A robot's tool gets its signals and air at this piece, which stands on the outer face of a wrist plate under a cover. From the wrist axis on that face, x toward the tool, M4 threads are at x 76, y ±12 mm. The signal socket sits at y 0 and an air line at each of y ±16, all 14.5 mm high. The socket's M16 thread goes in from behind and ends 21 mm past the panel's back. Each air line has an M5 fitting on both sides, with 3.5 mm of thread and 13 mm of body. Nothing may pass x 111.5, where a closing plate lies. A cable clamp ends at x 68. The cover is 30 mm high inside and 51 mm wide between its screw posts; its end wall begins at x 102, with an opening 43 mm wide and 20 mm high round the socket and fittings. Plugs are pulled with up to 100 N; 100 a year.

Two air fittings meet in each hole, so the wall needs at least 7 mm of thread. I make it 8 mm, from x 90 to 98. The socket then ends at 90 + 21 = 111 and the fittings at 98 + 13 = 111, both 0.5 mm behind the closing plate.

The rest is an L. Its foot is 4 mm thick and starts at x 70, clear of the clamp. The wall is 26 mm high and 46 mm wide, inside the cover. A 100 N pull bends the foot with 100 × 12.5 Nmm, about 13 MPa across the screw holes.

6061 takes the M5 threads without inserts, and at 100 a year milling from a block needs no tooling. A bent sheet thin enough to fold easily wouldn't hold two fittings end to end.

CAD program (FreeCAD, mm):

```python
"""Socket bracket. Stands on the idle cheek, and carries the sockets for the tool"""

import FreeCAD as App
import Part
from FreeCAD import Vector

CLEARANCE = {3: 3.4, 4: 4.5, 5: 5.5, 6: 6.6, 8: 9, 10: 11, 12: 13.5}


def grid(xs, ys):
    return [(x, y) for x in xs for y in ys]


def pair(half, middle=0):
    return middle - half, middle + half


IDLE_CHEEK = (85, 100)
BLANK_AT = 114.5
TOOL_LANES = (-16, 0, 16)
TOOL_LANE_HIGH = BLANK_AT - IDLE_CHEEK[1]
BRACKET_HALF, BRACKET_START, BRACKET_FOOT, BRACKET_WALL, BRACKET_HIGH = 23, 70, 4, (90, 98), 26  # the tool's sockets end just under the blanking plate
BRACKET_SCREWS = grid([76], pair(12))
SOCKETS = {"power": dict(body=30, back=22, thread=25, pitch=1.5, long=22, nut=30), "encoder": dict(body=22, back=18, thread=17, pitch=1, long=18, nut=22),
           "tool": dict(body=19, back=12, thread=16, pitch=1.5, long=21, nut=19)}  # each goes in from behind with its lead, and has a nut outside
MINI_FITTING = (10, 13, 5, 0.8, 3.5)
PANEL_PLAY = 0.3


def bored(places, direction, diameter, depth):
    """Plain through holes, each from its place on the face along the direction."""
    return [Part.makeCylinder(diameter / 2, depth + 2, place - direction, direction) for place in places]


def bracket_strip(start, end, high):
    return Part.makeBox(end - start, 2 * BRACKET_HALF, high, Vector(start, -BRACKET_HALF, 0))


def bracket_ports(lanes):
    """Places on the outer face of the bracket's wall."""
    return [Vector(BRACKET_WALL[1], y, TOOL_LANE_HIGH) for y in lanes]


thick = BRACKET_WALL[1] - BRACKET_WALL[0]
down, inward = Vector(0, 0, -1), Vector(-1, 0, 0)

bracket = bracket_strip(BRACKET_START, BRACKET_WALL[1], BRACKET_FOOT)
bracket = bracket.fuse(bracket_strip(*BRACKET_WALL, BRACKET_HIGH)).removeSplitter()

holes = bored([Vector(x, y, BRACKET_FOOT) for x, y in BRACKET_SCREWS], down, CLEARANCE[4], BRACKET_FOOT)
holes += bored(bracket_ports(TOOL_LANES[1:2]), inward, SOCKETS["tool"]["thread"] + PANEL_PLAY, thick)
holes += bored(bracket_ports(TOOL_LANES[::2]), inward, MINI_FITTING[2], thick)

result = bracket.cut(holes)
Part.show(result)
```
